Right-handed propeller for a small underwater thruster. It turns both ways, ahead and astern, in a ring nozzle.

Datum: the face of the thrust washer it is clamped against, which turns with it; distances aft.

- Nozzle bore: 66.6 mm.
- Shaft: 5.95 mm in diameter, with a 2 mm cross pin, 14 mm long, at 2.6 mm. An M5 nut and washer clamp the hub's far face at 15.1 mm.
- The motor gives 0.177 N m at 6,900 rpm, with short peaks of 0.22 N m. The drive slips at 0.45 N m.
- Thrust wanted: at least 30 N standing still.
- Lake and river water, with sand and weed.
- 120 a year.

A twisted blade shape at 120 a year doesn't pay for a mould, so the propeller is laser-sintered in PA12 and tumbled smooth. The powder sets one limit: edges are 0.8 mm thick and rounded.

The diameter is 64 mm, which leaves 1.3 mm to the nozzle. Three blades have a pitch of 39 mm and lens-shaped sections, alike from both sides, so it works astern as well as ahead. I expect it to take about 0.18 N m and push with about 38 N; a tank test must confirm that.

The blades thin from about 3 mm at the hub to 1.3 mm at the tip. Each carries about 12 N some 14 mm from its root, which gives roughly 18 MPa there, under half of what the nylon bears.

The 20 mm hub has a slot across its front face that drops over the cross pin. Even at 0.45 N m the pin presses with only about 6 MPa.

CAD program (FreeCAD, mm):

```python
"""Right propeller. z runs aft along the shaft; the thrust washer's face, the brief's datum, is at z = 173.9."""

import math

import FreeCAD as App
import Part
from FreeCAD import Vector

PROP_D, PROP_Z, PROP_PITCH, THRUST_Z, HUB_END, PIN_Z = 64, 181, 39, 172.3, 189, 176.5
THRUST_WASHER_T = 1.6
HUB_Z = THRUST_Z + THRUST_WASHER_T
PORT = Vector(1, 0, 0)
AFT = Vector(0, 0, 1)


def half_section(*points):
    """The face of a turned piece from (diameter, z) corners."""
    corners = [Vector(d / 2, 0, z) for d, z in points]
    return Part.Face(Part.makePolygon(corners + corners[:1]))


SIDES = (1, -1)  # signs for the two faces and two edges of a blade's section
BLADE, BLADE_EDGE = ((7, 14, 3.2), (16, 15, 2.3), (24, 14, 1.7), (33, 11, 1.3)), 0.8
hand = 1


def blade_section(r, chord, thick):
    """The wire of a blade's section at radius r, set to the pitch."""
    x_dir = Vector(0, 2 * math.pi * r, hand * PROP_PITCH).normalize()
    y_dir = PORT.cross(x_dir)

    def arc(*points):
        return Part.Arc(*[Vector(r, 0, PROP_Z) + x_dir * u + y_dir * v for u, v in points]).toShape()

    edges = []
    for s in SIDES:
        u, v = s * (chord - BLADE_EDGE) / 2, s * BLADE_EDGE / 2
        edges.append(arc((u, v), (0, s * thick / 2), (-u, v)))
        edges.append(arc((-u, v), (-s * chord / 2, 0), (-u, -v)))
    return Part.Wire(edges)


blade = Part.makeLoft([blade_section(*section) for section in BLADE], True, False)
# the cylinder's seam is turned away from the blade's tip
blade = blade.common(Part.makeCylinder(PROP_D / 2, 2 * PROP_Z).rotated(Vector(), AFT, 180))

hub = half_section((6.3, HUB_Z), (20, HUB_Z), (19, HUB_END - 2), (16, HUB_END), (6.3, HUB_END))
prop = hub.revolve(Vector(), AFT, 360)
prop = prop.multiFuse([blade.rotated(Vector(), AFT, angle) for angle in (60, 180, 300)]).removeSplitter()
# slot for the drive pin
prop = prop.cut(Part.makeBox(14.6, 2.3, PIN_Z - HUB_Z + 1.3, Vector(-14.6 / 2, -2.3 / 2, HUB_Z)))

result = prop.removeSplitter()
Part.show(result)
```
